- Link between the shoulder and elbow of a robot arm.
- Each end fits over a metal flange with a spigot 80.44 mm across and 30 mm long. The two shoulders are 277 mm apart.
- Each spigot has eight M4 radial threads, every 45°, 8 mm from its shoulder. They clock and secure the joint.
- Screw heads on each flange stand on a 100 mm circle and are 8.5 mm across. They and a straight driver must pass outside the link. Rubber collars, moulded to the link's outside, cover them and grip its ends.
- Wires with plugs pass inside and need a 25 mm way.
- Load: 160 N m of bending or twist at peak; about 80 N m of mean bending when stretched. The arm's end is some 710 mm from the middle of this link, and should sag there by less than 0.3 mm.
- Splash and dust; 1,500 a year.

Sag sets the section, so the outside should be as large as the screw heads allow. They leave 100 − 8.5 = 91.5 mm, and I take 90. With a 5 mm wall in 6061-T6 the second moment of area is 1.21 million mm⁴. The arm's end then sags by 80,000 × 277 / (68,900 × 1.21 × 10⁶) × 710 = 0.19 mm. Peak bending stress is about 6 N/mm² in the plain tube and 8 N/mm² across a row of screw holes.

Tube stock is turned to 277 mm. Each end is bored to 80.5 mm over 34 mm, which leaves 4 mm beyond the spigot and 0.06 mm on the diameter for epoxy. This carries the load and seals the joint. Under 160 N m of twist the adhesive bears about 0.5 N/mm².

Eight holes at each end are countersunk for M4, so the heads lie 0.3 mm under the surface and the collars slide over them. A 0.5 mm lead-in helps the spigot enter. The outside is painted.

The model, in CadQuery:

```python
"""Upper arm tube."""

import math
import cadquery as cq

UPPER_ARM = 425
LEAD = 0.5  # lead-in chamfer
CLEAR = {2: 2.4, 2.5: 2.9, 3: 3.4, 4: 4.5, 5: 5.5, 6: 6.6, 8: 9, 10: 11}
SUNK_HEAD = {2: 4.5, 2.5: 5.6, 3: 6.7, 4: 9}  # ISO 10642
SUNK = 0.3  # countersunk heads lie so far under the surface


def polar(r, angle):
    return r * math.cos(math.radians(angle)), r * math.sin(math.radians(angle))


BRANCH = 62
ARM_D, ARM_WALL, ARM_SEAT, ARM_SPIGOT = 90, 5, 80.5, 30
ARM_FLANGE_T = 12
ARM_L = UPPER_ARM - 2 * (BRANCH + ARM_FLANGE_T)
ARM_SCREWS, ARM_M, SCREW_IN = 8, 4, 8  # radial screws, so far from a tube's end


def link_tube(d, wall, seat, spigot, length):
    """A link's tube, bored at both ends for the spigots."""
    bore, deep = d - 2 * wall, spigot + 4
    seats = (
        cq.Workplane("XY").circle(seat / 2).extrude(deep)
        .union(cq.Workplane("XY", origin=(0, 0, length - deep)).circle(seat / 2).extrude(deep))
    )
    return (
        cq.Workplane("XY").circle(d / 2).circle(bore / 2).extrude(length)
        .cut(seats)
        .faces("<Z or >Z").edges(cq.selectors.RadiusNthSelector(0)).chamfer(LEAD)
        .faces("<Z or >Z").edges(cq.selectors.RadiusNthSelector(-1)).chamfer(0.3)
    )


tube = link_tube(ARM_D, ARM_WALL, ARM_SEAT, ARM_SPIGOT, ARM_L)

for k in range(ARM_SCREWS):
    angle = 45 + 360 * k / ARM_SCREWS
    outward = cq.Plane(origin=(*polar(ARM_D / 2, angle), 0), xDir=(0, 0, 1), normal=(*polar(1, angle), 0))
    tube = (
        tube.copyWorkplane(cq.Workplane(outward))
        .pushPoints([(SCREW_IN, 0), (ARM_L - SCREW_IN, 0)])
        .cskHole(CLEAR[ARM_M], SUNK_HEAD[ARM_M] + 2 * SUNK, 90, depth=ARM_WALL)
    )

result = tube
```
